Under a servo motor in a closed cover, a solid piece must lead heat from the motor to the cover and to the bracket that holds the drive. It takes up to half of 130 W.

Distances are from the motor's axis, square to it (z) and along it (y):
- The motor's flat side lies at z 50 from y 176 on, and the reducer's square end, from y 136 to 176, is level with it. A gap pad 40 × 100, centred at y 202, works on both at 1.5 thick.
- The cover's inner face lies at z 81 at y 202 and comes 3° nearer toward the far end. It is arched across, and up to 0.8 nearer at the pad's edges. A second pad of the same area works there at 3.8 thick.
- The bracket's face is at y 122, with two M5 threads at z 74, 31 either side of the middle. It is a rim round an opening 149 in diameter, centred on the motor's axis.
- Up to y 136 the reducer's round body reaches z 52.

The piece is fitted before the cover slides on along y. 600 a year.

Heat wants a short, thick path, so this is a solid bar of 6061, milled and drilled. It is 40 wide like the pads and about 26 thick between them.

The face toward the motor lies at z 51.5, which leaves the first pad its 1.5. The back is milled at 3°, parallel to the cover, so the second pad is squeezed evenly along its length; the cover's arch squeezes its edges up to 0.8 more. At 5 W/mK the pads pass 13 and 5 W/K (5 × 0.004 / 0.0015 and / 0.0038), so the thicker one limits the way to the cover. A quarter of the first pad lies on the reducer's end, so about 10 of its 13 W/K come straight from the motor.

At the bracket the bar widens to a foot 74 wide and 10 thick, bolted on thermal paste. About 7 cm² of it bears on the bracket's rim. The 5.5 radius beside the foot stays clear of the M5 heads. A relief 2.5 deep, up to y 138, lifts the bar to z 54, 2 mm clear of the reducer's body.

The model, in FreeCAD:

```python
"""Floor bridge, drawn upside down: z runs from the motor's axis down to the cover's floor."""

import FreeCAD as App
import Part
from FreeCAD import Vector

SHOULDER_R = 210
CLEAR = {3: 3.4, 4: 4.5, 5: 5.5, 6: 6.6, 8: 9, 10: 11, 16: 17.5}
PLATE_Z = 90
BACK_Y = 122
FOOT_Z = -82
FOOT_HALF = 73
FOOT_SAG = 6
COLLAR_Y = 143
COVER_END = 426
COVER_WALL = 3.5
COVER_ROOT = (SHOULDER_R, (FOOT_HALF, FOOT_Z), (86, 78), FOOT_SAG, 9, 5)
COVER_TIP = (199, (56, -66), (67, 54), 7, 12, 9)  # both: middle, (half width, height) of the lower and the upper corners, sag, crown, corner radius
COLLAR_TAPER = 0.4
BRIDGE = dict(w=40, end=254, foot=74, foot_t=10, nook=5.5, relief=2.5, relief_y=138, screw=(31, 74))
HEAT_PAD_L, MOTOR_PAD, COVER_PAD = 100, (2, 1.5), (5, 3.8)  # free and squeezed
ARM_SERVO = dict(square=100)

ROOF, FLOOR = 1, -1


def bridge_screws(side):
    """On the bracket's back."""
    x, z = BRIDGE["screw"]
    return [Vector(s * x, BACK_Y, side * z) for s in (-1, 1)]


BRIDGE_Z, HEAT_PAD_Y = ARM_SERVO["square"] / 2 + MOTOR_PAD[1], BRIDGE["end"] - 2 - HEAT_PAD_L / 2


def bridge_back(side):
    """The face that follows the cover's roof or floor, at the middle of its pad; the cover wedges the pad as it goes on."""
    root, tip = (high[1] + crown if side == ROOF else sag - low[1] for _, low, high, sag, crown, _ in (COVER_ROOT, COVER_TIP))
    fall = (root - COLLAR_TAPER - tip) / (COVER_END - COVER_WALL - COLLAR_Y)
    z = root - COLLAR_TAPER - COVER_WALL - COVER_PAD[1] - fall * (HEAT_PAD_Y - COLLAR_Y)
    x, y0, y1 = BRIDGE["foot"], BACK_Y - 1, BRIDGE["end"] + 1
    z0, z1 = (z - fall * (y - HEAT_PAD_Y) for y in (y0, y1))
    corners = [Vector(-x, y0, z0), Vector(x, y0, z0), Vector(x, y1, z1), Vector(-x, y1, z1)]
    return Part.Face(Part.makePolygon(corners + corners[:1]))


def bridge_outline():
    w, foot = BRIDGE["w"] / 2, BRIDGE["foot"] / 2
    nook_y = BACK_Y + BRIDGE["foot_t"]
    points = [(-foot, BACK_Y), (foot, BACK_Y), (foot, nook_y), (w, nook_y),
              (w, BRIDGE["end"]), (-w, BRIDGE["end"]), (-w, nook_y), (-foot, nook_y)]
    corners = [Vector(x, y, BRIDGE_Z) for x, y in points]
    return Part.Face(Part.makePolygon(corners + corners[:1]))


side = FLOOR

bridge = bridge_outline().extrude(Vector(0, 0, PLATE_Z - BRIDGE_Z))
nooks = [Vector(s * BRIDGE["w"] / 2, BACK_Y + BRIDGE["foot_t"], (BRIDGE_Z + PLATE_Z) / 2) for s in (-1, 1)]
bridge = bridge.makeFillet(BRIDGE["nook"], [e for e in bridge.Edges if any(e.CenterOfMass.isEqual(p, 1e-4) for p in nooks)])

bridge = bridge.cut(bridge_back(side).extrude(Vector(0, 0, PLATE_Z)))
bridge = bridge.cut(Part.makeBox(BRIDGE["foot"], BRIDGE["relief_y"] - BACK_Y, BRIDGE["relief"],
                                 Vector(-BRIDGE["foot"] / 2, BACK_Y, BRIDGE_Z)))
for p in bridge_screws(ROOF):
    bridge = bridge.cut(Part.makeCylinder(CLEAR[5] / 2, BRIDGE["foot_t"], p, Vector(0, 1, 0)))

result = bridge.removeSplitter()
Part.show(result)
```
